Design the former that insulates a coil of 1,330 turns of 0.036 mm wire from its iron core and carries the coil's two terminals. Measured from the core's middle, the core's waist is 2.0 mm wide in y, 0.7 thick in z and runs from x = -5 to 5; the wire needs x = -3 to 3, and each terminal is a 0.3 mm strip at x = ±4 with its back at y = 2.8 and two 0.95 mm holes at z = ±1.05. The wire ends are soldered to the terminals after winding, a gear's teeth pass at y = -2.52, the case floor lies at z = -2.15 with wire ends running above it, and the yearly need is 1,200,000.

Soldering heat reaches the terminal mounts, so the material is PPS-GF40, which melts at 280 °C. It is moulded straight round the core, because a closed tube can't be slid over the core's wider ends.

The tube has 0.8 mm of wall round the waist, 3.6 x 2.3 mm outside, with rounded corners for the fine wire. Two cheeks, each 2.0 mm thick, hold the turns between x = -3 and 3. They are 3.4 mm high, which leaves 0.45 mm above the case floor for the wire ends. They end at y = -2.4, about 0.1 mm short of the gear.

Each cheek has two studs on its outer face. They are moulded straight and pointed, then staked over the terminal into 1.45 mm heads, so no separate fastener is needed. Two studs stop a terminal from turning. One slide in the mould forms the studs and another the slots in the opposite face.

The part in CadQuery (millimetres):

```python
"""Bobbin. Moulded over the core's waist. Its four studs are moulded straight, and staked over the terminals."""

from math import acos, degrees, pi
import cadquery as cq

STAKE_PLAY = 0.08
LEAD_IN = 0.3
LOCATOR_TIP = 0.2
CORE_T = 0.7
CORE_WAIST = 2.0  # the waist's width in y
WINDING_L = 6.0
TUBE_WALL = 0.8  # round the core's waist
TUBE = (CORE_WAIST + 2 * TUBE_WALL, CORE_T + 2 * TUBE_WALL)
CHEEK_W, CHEEK_H, CHEEK_IN, CHEEK_OUT, CHEEK_R = 2.0, 3.4, -2.4, 2.8, 0.15
CHEEK_SLOT, CHEEK_SLOT_Z, CHEEK_SLOT_DEPTH = (1.2, 0.5), 1.05, 0.3
STUD_Z, STUD_D, STUD_HEAD_D, STUD_HEAD_H = 1.05, 0.95, 1.45, 0.45
TERMINAL_T = 0.3
CHEEK_X = (WINDING_L + CHEEK_W) / 2
SHOULDER_X = CHEEK_X + CHEEK_W / 2


def pointed_peg(d, height, tip):
    """A peg that stands on z = 0, with a lead-in of that length."""
    return cq.Workplane().circle(d / 2).extrude(height).faces(">Z").edges().chamfer(tip)


def as_moulded(peg, d, tip=LEAD_IN):
    """The straight, pointed peg that has the volume of a staked one."""
    chamfered_off = pi * tip**2 * (d / 2 - tip / 3)
    return pointed_peg(d, (peg.val().Volume() + chamfered_off) / (pi * d**2 / 4), tip)


def terminal_stud(staked):
    dome_r = ((STUD_HEAD_D / 2) ** 2 + STUD_HEAD_H**2) / (2 * STUD_HEAD_H)
    head = cq.Workplane(origin=(0, 0, TERMINAL_T + STUD_HEAD_H - dome_r)).sphere(
        dome_r, angle1=degrees(acos(STUD_HEAD_D / 2 / dome_r)), angle2=90
    )
    peg = cq.Workplane().circle(STUD_D / 2).extrude(TERMINAL_T).union(head)
    return peg if staked else as_moulded(peg, STUD_D - STAKE_PLAY, LOCATOR_TIP)


staked = True

cheeks = (
    cq.Workplane(origin=(0, (CHEEK_IN + CHEEK_OUT) / 2, 0))
    .rarray(2 * CHEEK_X, 1, 2, 1)
    .box(CHEEK_W, CHEEK_OUT - CHEEK_IN, CHEEK_H)
    .edges("|Y")
    .fillet(CHEEK_R)
)
tube = cq.Workplane().box(WINDING_L, *TUBE).edges("|X").fillet(TUBE_WALL)

# A groove and two slots in the inner end of each cheek
grooves = (
    cq.Workplane("XZ", origin=(0, CHEEK_IN, 0))
    .rarray(2 * CHEEK_X, 2 * CHEEK_SLOT_Z, 2, 2)
    .rect(*CHEEK_SLOT)
    .moveTo(0, 0)
    .rect(2 * SHOULDER_X, CORE_T)
    .extrude(-CHEEK_SLOT_DEPTH)
)

stud = terminal_stud(staked).val()
studs = (
    cq.Workplane("ZX", origin=(0, CHEEK_OUT, 0))
    .rarray(2 * STUD_Z, 2 * CHEEK_X, 2, 2)
    .eachpoint(lambda loc: stud.moved(loc), True)
)

result = (
    cheeks.union(tube)
    .cut(cq.Workplane().box(2 * SHOULDER_X, CORE_WAIST, CORE_T))
    .cut(grooves)
    .union(studs)
)
```
